- Takes a third of a motor's torque from a central pinion to a crank.
- Pinion: 18 teeth, module 1.25, 20°, profile shift +0.5, axis 30 mm away.
- Two more gears sit round the same pinion at 120°, all in the same phase; axes 52 mm apart.
- Crank: involute spline JIS D2001 12 × 10 × 1. Measured from the gear's underside, the shaft ends at 8.5 mm, and its 12 × 1 circlips sit at −1 to 0 and 5.6 to 6.6.
- Peak: 12 N m, 640 N along the pitch line. Up to 3,600 rpm, in grease.
- A motor adapter limits the height to 25 mm above the underside.
- Tooth play adds to lost motion at a wheel. 9,000 a year.

A 30 mm centre distance at module 1.25 leaves 30 teeth beside the pinion's 18, and a shift of −0.5 balances its +0.5. The tip circle is 38.75 mm, so neighbouring gears clear each other by 13 mm.

The teeth are 12 mm wide, but the upper circlip sits at 5.6 mm. A recess 25.5 mm across therefore leaves a 5.5 mm web on the spline and room for circlip pliers. The rim under the teeth keeps 3.8 mm.

Blanks are turned from 16MnCr5 bar and the spline is broached. The teeth are hobbed in phase with it, which keeps all three gears alike on their cranks. The gear is case hardened and quenched on a plug that holds the bore's size. The flanks stay as hardened, with 0.06 mm of thinning for backlash, and the spline has 0.03 mm of play as cut. A small dot on the face marks the gear's angle.

CAD program (FreeCAD, mm):

```python
"""Spur gear."""

import math
import FreeCAD as App
import Part
from FreeCAD import Vector


def polar(radius, angle):
    return Vector(radius * math.cos(math.radians(angle)), radius * math.sin(math.radians(angle)), 0)


BREAK = 0.3  # broken edges
JOURNAL_D = 12
MODULE, TEETH, SHIFT, BACKLASH = 1.25, 30, -0.5, 0.06
PRESSURE_ANGLE = 20
GEAR_D = MODULE * (TEETH + 2 + 2 * SHIFT)
GEAR_W = 12
RECESS_D, RECESS_DEPTH, RECESS_FILLET = 25.5, 6.5, 0.8
WEB_T = GEAR_W - RECESS_DEPTH
DOT_R, DOT_D = 14, 1.3  # timing dot
SPLINE_MODULE = 1
SPLINE_TEETH = 10
SPLINE_SHIFT, SPLINE_THINNING = 1.05, 0.18  # together they give the standard's flanks
SPLINE_BORE = 10
SPLINE_PLAY = 0.03  # across a tooth; the gear is quenched on a plug, and the crank's growth takes up half
Z = Vector(0, 0, 1)


def dot():
    """A spot-drilled mark, from z = 0 downward."""
    return Part.makeCone(0, DOT_D / 2, DOT_D / 2, Vector(0, 0, -DOT_D / 2))


def spline(points):
    curve = Part.BSplineCurve()
    curve.interpolate(points)
    return curve.toShape()


def half_tooth(module, teeth, shift, thinning, radius):
    """Half the angle that an involute tooth fills at that radius."""
    alpha = math.radians(PRESSURE_ANGLE)
    base = module * teeth / 2 * math.cos(alpha)
    roll = math.acos(base / max(radius, base))
    thickness = module * (math.pi / 2 + 2 * shift * math.tan(alpha)) - thinning
    return math.degrees(thickness / (module * teeth) + math.tan(alpha) - alpha - math.tan(roll) + roll)


def tooth_gap(module, teeth, shift, thinning, tip_d):
    """The gap between two involute teeth, about +X, with a round root."""
    root = module * (teeth / 2 + shift - 1.25)
    start, end = root + 0.35 * module, tip_d / 2 + 0.1
    radii = [start + (end - start) * k / 4 for k in range(5)]
    flank = [polar(r, 180 / teeth - half_tooth(module, teeth, shift, thinning, r)) for r in radii]
    mirrored = [Vector(p.x, -p.y, 0) for p in flank]
    apex = Vector(end + 1, 0, 0)
    return Part.Face(Part.Wire([
        spline(flank),
        Part.LineSegment(flank[-1], apex).toShape(),
        Part.LineSegment(apex, mirrored[-1]).toShape(),
        spline(mirrored),
        Part.Arc(mirrored[0], Vector(root, 0, 0), flank[0]).toShape(),
    ]))


def spline_flank():
    """The involute flank of a gap in the gear's splined bore, as (radius, angle) from the bore outward."""
    radii = [SPLINE_BORE / 2 + (JOURNAL_D - SPLINE_BORE) / 2 * k / 10 for k in range(11)]
    return [(r, half_tooth(SPLINE_MODULE, SPLINE_TEETH, SPLINE_SHIFT, SPLINE_THINNING - SPLINE_PLAY, r)) for r in radii]


def splined_bore():
    """The gear's splined bore, with one gap about +X."""
    pitch = 360 / SPLINE_TEETH
    edges = []
    for k in range(SPLINE_TEETH):
        turn = k * pitch
        low = [polar(r, turn - angle) for r, angle in spline_flank()]
        high = [polar(r, turn + angle) for r, angle in spline_flank()]
        next_low = polar(SPLINE_BORE / 2, turn + pitch - spline_flank()[0][1])
        edges += [
            spline(low),
            Part.Arc(low[-1], polar(JOURNAL_D / 2, turn), high[-1]).toShape(),
            spline(high[::-1]),
            Part.Arc(high[0], polar(SPLINE_BORE / 2, turn + pitch / 2), next_low).toShape(),
        ]
    return Part.Face(Part.Wire(edges))


gear = Part.makeCylinder(GEAR_D / 2, GEAR_W)
gear = gear.makeChamfer(BREAK, [e for e in gear.Edges if isinstance(e.Curve, Part.Circle)])

# Recess for the crank's end and its circlip
gear = gear.cut(Part.makeCylinder(RECESS_D / 2, RECESS_DEPTH, Vector(0, 0, WEB_T)))
gear = gear.makeFillet(RECESS_FILLET, [
    e for e in gear.Edges
    if isinstance(e.Curve, Part.Circle) and abs(e.CenterOfMass.z - WEB_T) < 1e-4
])

# Teeth and splined bore, in phase with each other
gap = tooth_gap(MODULE, TEETH, SHIFT, BACKLASH, GEAR_D).extrude(Z * GEAR_W)
gear = gear.cut([gap.rotated(Vector(0, 0, 0), Z, k * 360 / TEETH) for k in range(TEETH)])
gear = gear.cut(splined_bore().extrude(Z * GEAR_W))

# Timing dot
gear = gear.cut(dot().translated(Vector(DOT_R, 0, GEAR_W)))

result = gear
Part.show(result)
```
